Eight identical levers turn the swing of two cross shafts into the lift of a 1500 kg pallet robot, or pass it from one shaft to the other. Each sits on a 50 mm square bright bar and holds a fixed 20 mm pin, 70 mm from the bar's axis on a line square to one of its flats; a link or tie rod runs on that pin against the lever's face. In the flat away from the pin, at the middle of the lever's thickness, the bar has a round seat, 6.2 mm wide and 1 mm deep, for the end of an M6 set screw. The lever swings 25° either way of its middle position. At worst, when the loaded robot brakes with the lift up, the pin carries 10 kN at an effective arm of 63 mm. It must keep its place along the bar and be removable. Yearly need: 2400 pieces, for dry indoor use without maintenance.

10 kN at 63 mm is 630 N m, and a square hole passes it to the bar without a key or a weld, while the flats set the angle. I cut the lever from 15 mm S355 by laser, then finish square and eye on the mill, because a laser edge is too rough for either fit. The square is 50.1 mm, which slides over bright bar. Its four flats then bear with about 80 MPa at their ends. Round reliefs of 8 mm clear the bar's corners and let a milling cutter reach them; the 46 mm hub radius still leaves 10 mm of steel outside. The eye has a 20 mm radius round a 20 mm hole, with a lead-in for the pressed pin. An M6 thread runs from the rim behind the hub to the square: its set screw takes up the play and holds the lever along the bar.

CAD program (CadQuery, mm):

```python
"""Lever."""

import math
import cadquery as cq


def sin(degrees):
    return math.sin(math.radians(degrees))


def cos(degrees):
    return math.cos(math.radians(degrees))


UP = (0, 0, 1)
LEAD_IN = 0.5
LEVER_L = 70
LEVER_T = 15
LEVER_HUB_R = 46
EYE_R = 20
PIN_D = 20
SHAFT_W = 50
LEVER_SQUARE = SHAFT_W + 0.1  # bright bar (h11) is up to 0.16 under size, and the square strays by 0.04; the load always bears on the same flanks
RELIEF_D = 8
RELIEF_PITCH = 45
SET_SCREW = 6


def eyes(length, first, second):
    """A lever's outline: two round ends, length apart along x, and their tangents."""
    lean = math.degrees(math.asin((first - second) / length))
    a, b, c, d = [(x + r * sin(lean), s * r * cos(lean)) for x, r, s in ((0, first, -1), (length, second, -1), (length, second, 1), (0, first, 1))]
    return (
        cq.Workplane("XY")
        .moveTo(*a)
        .lineTo(*b)
        .threePointArc((length + second, 0), c)
        .lineTo(*d)
        .threePointArc((-first, 0), a)
        .close()
    )


def set_screw_seat(turn):
    """On a lever's rim, square to the flat behind its hub."""
    way = (-cos(turn), -sin(turn), 0)
    return cq.Plane(
        origin=(way[0] * LEVER_HUB_R, way[1] * LEVER_HUB_R, LEVER_T / 2),
        xDir=UP,
        normal=way,
    )


turn = 0

socket = (
    cq.Workplane("XY")
    .rect(LEVER_SQUARE, LEVER_SQUARE)
    .extrude(LEVER_T)
    .union(
        cq.Workplane("XY")
        .rarray(RELIEF_PITCH, RELIEF_PITCH, 2, 2)
        .circle(RELIEF_D / 2)
        .extrude(LEVER_T)
    )
    .rotate((0, 0, 0), UP, turn)
)

set_screw = (
    cq.Workplane(set_screw_seat(turn))
    .circle(SET_SCREW / 2)
    .extrude(-(LEVER_HUB_R - SHAFT_W / 2))
)

lever = (
    eyes(LEVER_L, LEVER_HUB_R, EYE_R)
    .extrude(LEVER_T)
    .cut(socket)
    .faces(">Z")
    .workplane(origin=(LEVER_L, 0, LEVER_T))
    .cskHole(PIN_D, PIN_D + 2 * LEAD_IN, 90)
    .cut(set_screw)
)

result = lever
```
